Background: each rotor of a small quadcopter is driven by an upright motor, which needs a mount at the end of a perforated arm. Heights are from the arm's top face, on the hole's axis.

Requirements:
- Hold a motor 8 mm in diameter and 20 mm long, its upper face at +22.3 mm. It is pushed in by hand and must not turn or lift.
- Let two 0.8 mm leads out from under the motor, toward the craft's middle.
- Fix into a 7.8 mm hole that narrows to 6.5 mm between -4.3 and -5.5 mm. Four teeth there, 1 mm wide at 45 degrees to the arm, reach in to a 5.6 mm circle. The arm is 9.8 mm thick, and from 7.8 mm at the narrowing the hole widens at 0.6 degrees a side toward each face.
- Stay put under 0.4 N of lift and 2.5 mN m of torque, yet come out at a firm pull of 10 to 25 N.
- Stand a motor whose winding reaches about 90 °C.
- Keep air moving past the can.
- 80,000 a year.

Heat and a snap that is used repeatedly point to nylon, so the holder is injection moulded in PA6.

Below the arm's top it is a peg, slit into four fingers. Their barbs reach 0.5 mm past the narrowing. A 45 degree ramp lets a firm pull free them, and 0.2 mm of preload draws the holder down without rattle. The 2 mm slits straddle the teeth, which sets the direction in quarter turns and takes the torque.

Above, the motor stands on a seat at 2.3 mm, since 22.3 - 20 = 2.3. Four legs, 2.2 mm wide, carry a ring with an 8.5 mm bore. Four ribs in it leave 7.75 mm for the 8 mm can. They sit in two pairs above opposite windows, where the ring can spring oval, and a 10 degree lead-in starts the motor.

The windows between the legs let air reach the can. One runs down to the arm and lets the leads out. The mould parts through two legs, with one core from above and one from below.

CAD program (build123d, mm):

```python
"""Motor holder, from the top of the arm, here called the beam.

The x and y axes lie at 45 degrees to the arm, in line with the hole's teeth;
the leads' window, between +x and +y, faces the craft's middle.
"""

from math import radians, tan
from build123d import *

UP = (Align.CENTER, Align.CENTER, Align.MIN)
DRAFT = 0.6
BEAM_H = 9.8
HOLE_D = 7.8
BEAD_D = 6.5  # ledge in the middle of the arm's hole, for the peg's barbs
BEAD_T = 1.2
MOTOR_D = 8
HOLDER_D = 10.4
HOLDER_H = 11.5
RING_BORE = 8.5
LEG_BORE = 8.15  # guides the motor's foot
RIB_GRIP = 0.25  # on the diameter: two pairs of ribs press on the can and spring the ring oval
RIB_R = 0.65
RIB_ANGLES = (26, 64, 206, 244)  # above two opposite windows
RIB_LEAD = 10  # degrees of their lead-in
WINDOW_H = 5.5
WINDOW_R = 0.5
LEG_W = 2.2
BASE_D = 9
MOTOR_SEAT = 2.3
PEG_PLAY = 0.06  # in the hole's mouth and in the bead
BARB = 0.5  # reach past the bead, with a 45 degree ramp so that a firm pull frees it
BARB_PRELOAD = 0.2  # the fingers stay sprung by this, against 0.15 of scatter, and draw the holder down on the beam
PEG_BORE = 4.9
PEG_L = 8
PEG_SLIT = 2  # stays wider than the bead's teeth while the fingers are sprung in
PEG_COLLAR = 0.9


def lean(height, angle=DRAFT):
    """How far a drafted face leans over that height."""
    return height * tan(radians(angle))


def turned(points):
    """A solid of revolution about z from (radius, z) corners."""
    with BuildPart() as solid:
        with BuildSketch(Plane.XZ):
            Polygon(*points, align=None)
        revolve(axis=Axis.Z)
    return solid.part


def peg_core():
    """The peg's bore and its four slits."""
    depth = PEG_L
    bore = turned([(0, MOTOR_SEAT), (0, -depth), (PEG_BORE / 2 + lean(depth + MOTOR_SEAT), -depth), (PEG_BORE / 2, MOTOR_SEAT)])
    with BuildPart() as core:
        with BuildSketch(Plane.XY.offset(-depth)):
            wide = PEG_SLIT + 2 * lean(depth, 1)
            Rectangle(wide, HOLDER_D + 2 * lean(depth, 1))
            Rectangle(HOLDER_D + 2 * lean(depth, 1), wide)
        extrude(amount=depth - PEG_COLLAR, taper=1)
        add(bore)
    return core.part


def holder_bore():
    """The room for the motor, round the four ribs and their lead-in."""
    grip, mouth = (MOTOR_D - RIB_GRIP) / 2, RING_BORE / 2 + lean(HOLDER_H - WINDOW_H)
    room = turned([(0, MOTOR_SEAT), (LEG_BORE / 2 - lean(WINDOW_H - MOTOR_SEAT), MOTOR_SEAT), (LEG_BORE / 2, WINDOW_H), (RING_BORE / 2, WINDOW_H), (mouth, HOLDER_H), (0, HOLDER_H)])
    start = HOLDER_H - (mouth + 0.05 - grip) / tan(radians(RIB_LEAD))
    lead_in = turned([(0, start), (grip - 0.02, start), (mouth + 0.03, HOLDER_H), (0, HOLDER_H)])
    with BuildPart() as bore:
        add(room)
        with BuildSketch():
            with Locations(*[Rot(0, 0, angle) * Pos(grip, 0) for angle in RIB_ANGLES]):
                SlotOverall(4 * RIB_R, 2 * RIB_R, align=(Align.MIN, Align.CENTER))
        extrude(amount=HOLDER_H, mode=Mode.SUBTRACT)
        add(lead_in)
    return bore.part


bead_top = -(BEAM_H - BEAD_T) / 2
collar, neck, barb = (HOLE_D - PEG_PLAY) / 2 + lean(-bead_top - PEG_COLLAR), (BEAD_D - PEG_PLAY) / 2, BEAD_D / 2 + BARB
catch = bead_top - BEAD_T + PEG_PLAY / 2 + BARB_PRELOAD
crest, land = catch - (barb - neck), -2 * PEG_COLLAR
blank = turned([(0, -PEG_L), (neck - 0.05, -PEG_L), (barb, crest - 0.3), (barb, crest), (neck, catch), (neck, land), (collar, -PEG_COLLAR),
                (collar, 0), (HOLDER_D / 2, 0), (HOLDER_D / 2, HOLDER_H), (0, HOLDER_H)])
core, bore = peg_core(), holder_bore()
corner = (Align.MIN, Align.MIN, Align.MIN)
with BuildPart() as window:
    with Locations((LEG_W / 2, LEG_W / 2, 0)):
        Box(HOLDER_D, HOLDER_D, WINDOW_H, align=corner)
    fillet(window.edges().group_by(Axis.Z)[-1], WINDOW_R)
with BuildPart() as windows:
    with PolarLocations(0, 4):
        add(window.part)
    Cylinder(BASE_D / 2, MOTOR_SEAT, align=UP, mode=Mode.SUBTRACT)
    with Locations((LEG_W / 2, LEG_W / 2, 0)):  # the leads' window runs down to the beam
        Box(HOLDER_D, HOLDER_D, MOTOR_SEAT, align=corner)
with BuildPart() as holder:
    add(blank)
    add([core, bore, windows.part], mode=Mode.SUBTRACT)

result = holder.part
```
